Two of these, face to face, join a drone's leg to its skid. Measure from the skid's axis, where the leg's axis meets it.

The skid is a 14 mm tube running fore and aft through the joint, with a 3.4 mm hole across it at the datum. The leg is a 20 mm tube that comes straight down and ends 9 mm above the datum. The floor is 11 mm below it, and the joint should only reach the floor once the skid has given a little. There is at least 28 mm of straight leg to hold.

In a hard landing a foot takes 815 N upward. If the aircraft slides forward as well, the joint has to pass 38 N m from leg to skid. It lives in wet grass and grit. We need 1,600 a year, and both halves must come from the same drawing.

At 1,600 a year, with two crossing half-round beds, this is a moulded part. I use PA6-GF30 for its stiffness, with 1.5 to 2° of draft. The half is symmetrical left to right, so a second one turned round closes the joint.

Each half starts 0.5 mm off the middle plane. The 1 mm gap lets the M3 bolts squeeze both tubes: two at 16 mm each side and 13 mm up pinch them, and one goes through the skid, so that it can neither slide nor turn.

The bed holds the leg from 9 to 37 mm up. Over that 28 mm, 38 N m becomes a pair of about 2 kN, some 7 MPa on the nylon. Below the leg the bed narrows, so the tube's end stands on a cone and the 815 N doesn't rely on grip.

The wall is 2.5 mm, which puts the underside 1.5 mm above the floor. A web 3.5 mm deep from the middle plane braces the corner between the tubes.

CAD program (FreeCAD, mm):

```python
"""Tee half."""

import math

import FreeCAD as App
import Part
from FreeCAD import Vector

CLEAR = {3: 3.4, 4: 4.5}  # clearance holes
LEG_D = 20
SKID_D = 14
TEE_WALL, TEE_L, TEE_H, TEE_WEB, TEE_BOLT, TEE_BOSS, LEG_END, SPLIT = 2.5, 48, 37, 3.5, (16, 13), 10, 9, 0.5
TEE_HOLES = [(-TEE_BOLT[0], TEE_BOLT[1]), (0, 0), (TEE_BOLT[0], TEE_BOLT[1])]


def drafted(points, height, taper):
    """A convex counterclockwise outline raised from the split, its sides leaning in by taper degrees."""
    low = [Vector(x, y, SPLIT) for x, y in points]
    inset = height * math.tan(math.radians(taper))
    high = []
    for a, b, c in zip(low[-1:] + low[:-1], low, low[1:] + low[:1]):
        u = (b - a).normalize()
        v = (c - b).normalize()
        high.append(b + (v - u) * (inset / u.cross(v).z) + Vector(0, 0, height))
    wires = [Part.makePolygon(p + p[:1]) for p in (low, high)]
    return Part.makeLoft(wires, True, True)


def tee_tubes(wall, past):
    """The skid along x and the leg along y, grown by a wall and run on past the tee's ends."""
    skid = Part.makeCylinder(SKID_D / 2 + wall, TEE_L + 2 * past, Vector(TEE_L / 2 + past, 0, 0), Vector(-1, 0, 0))
    leg_end = Part.makeCone(SKID_D / 2 + wall - 0.5, LEG_D / 2 + wall, LEG_END, Vector(0, 0, 0), Vector(0, 1, 0))
    leg = Part.makeCylinder(LEG_D / 2 + wall, TEE_H + past - LEG_END, Vector(0, LEG_END, 0), Vector(0, 1, 0))
    return skid.multiFuse([leg_end, leg]).removeSplitter()


def tee_body():
    """Half a tee as a solid, with its web and drafted ends."""
    # the boss is turned to keep its seam inside the leg
    boss = Part.makeCone(4.2, 3.5, TEE_BOSS).rotated(Vector(0, 0, 0), Vector(0, 0, 1), 90)
    web = drafted(
        [
            (-TEE_L / 2 + 1, 0),
            (TEE_L / 2 - 1, 0),
            (TEE_L / 2 - 1, TEE_BOLT[1]),
            (LEG_D / 2, TEE_H - 4),
            (-LEG_D / 2, TEE_H - 4),
            (-TEE_L / 2 + 1, TEE_BOLT[1]),
        ],
        TEE_WEB - SPLIT,
        2,
    )
    ends = drafted(
        [(-TEE_L / 2, -TEE_H), (TEE_L / 2, -TEE_H), (TEE_L / 2, TEE_H), (-TEE_L / 2, TEE_H)],
        LEG_D,
        1.5,
    )
    body = tee_tubes(TEE_WALL, 1).multiFuse([boss, web]).removeSplitter()
    return body.common(ends)


half = tee_body().cut(tee_tubes(0, 5))
for x, y in TEE_HOLES:
    half = half.cut(Part.makeCylinder(CLEAR[3] / 2, LEG_D, Vector(x, y, 0)))

result = half.removeSplitter()
Part.show(result)
```
